A ranging laser and a sun detector share one opening in a small rover's front wall, and this piece holds both. Datum: centre of the opening on the wall's inner face; x across, y up, z outward.

- The wall is 1.5 mm thick. The opening is 19 x 12 mm with 2 mm corners.
- Two M1.6 screws, 4 mm long, come from outside at y = ±11.
- Inside, a window's seat begins at x = -14.9, and the wall's thicker edges at y = 17 and -18.
- The laser is 7 mm in diameter and 7 mm long. It looks straight ahead, and its mouth must not stand out of the fitting.
- The sun detector is a can 4.7 x 3 mm with a 5.4 x 0.4 mm flange at the back and a 1 mm dome in front. It must see the whole half-space ahead.
- Both are bonded in from behind.
- Two a year.

Everything loads from behind, so I make a stepped block: a flange that bears on the wall's inner face, and a boss that fills the opening. It is milled from 6061 aluminium.

The flange is 19 x 27 x 3 mm, tall enough for the two screw holes and clear of the window's seat. The holes are tapped in it, so no nuts are needed inside. The boss is 18.8 x 11.8 mm, which leaves 0.1 mm all round, and stands 0.5 mm proud of the wall.

The laser's 7.05 mm bore is at x = 3.5 and opens into a 10 mm well. Its mouth ends level with the wall, 0.5 mm behind the boss's face. The detector's 4.8 mm bore is at x = -5.7, which leaves 1.8 mm of metal between it and the well. A 5.6 mm step from behind stops its flange where the can is flush with the face. Only the dome stands out, so the fitting doesn't shade it.

The part in CadQuery (millimetres):

```python
"""Front fitting. Holds the ranging laser and the front sun detector; z = 0 bears on the panel's inner face."""

import cadquery as cq

BOND = 0.05  # the play in a bonded seat
SKIN = 1.5
FITTING_SIZE = (19, 12)
FITTING_SCREW = 11
FITTING_PROUD = 0.5
FITTING_FLANGE = (19, 27, 3)
LASER_X = 3.5
LASER_D = 7
LASER_WELL = 10
FRONT_EYE_X = -5.7
EYE_D = 4.7
EYE_L = 3
EYE_FLANGE = (5.4, 0.4)
FRONT_EYE_SEAT = SKIN + FITTING_PROUD - EYE_L + EYE_FLANGE[1]

top = SKIN + FITTING_PROUD
flange = (
    cq.Workplane("XY")
    .rect(*FITTING_FLANGE[:2])
    .extrude(-FITTING_FLANGE[2])
    .edges("|Z")
    .fillet(3)
)
boss = (
    cq.Workplane("XY")
    .rect(FITTING_SIZE[0] - 0.2, FITTING_SIZE[1] - 0.2)
    .extrude(top)
    .edges("|Z")
    .fillet(2)
)
fitting = (
    flange.union(boss)
    .faces(">Z")
    .workplane(origin=(LASER_X, 0, top))
    .cboreHole(LASER_D + BOND, LASER_WELL, top)
    .faces("<Z")
    .workplane(origin=(FRONT_EYE_X, 0, -FITTING_FLANGE[2]))
    .cboreHole(EYE_D + 2 * BOND, EYE_FLANGE[0] + 0.2, FITTING_FLANGE[2] + FRONT_EYE_SEAT)
    .faces("<Z")
    .workplane(origin=(0, 0, -FITTING_FLANGE[2]))
    .pushPoints([(0, -FITTING_SCREW), (0, FITTING_SCREW)])
    .hole(1.6)
)

result = fitting
```
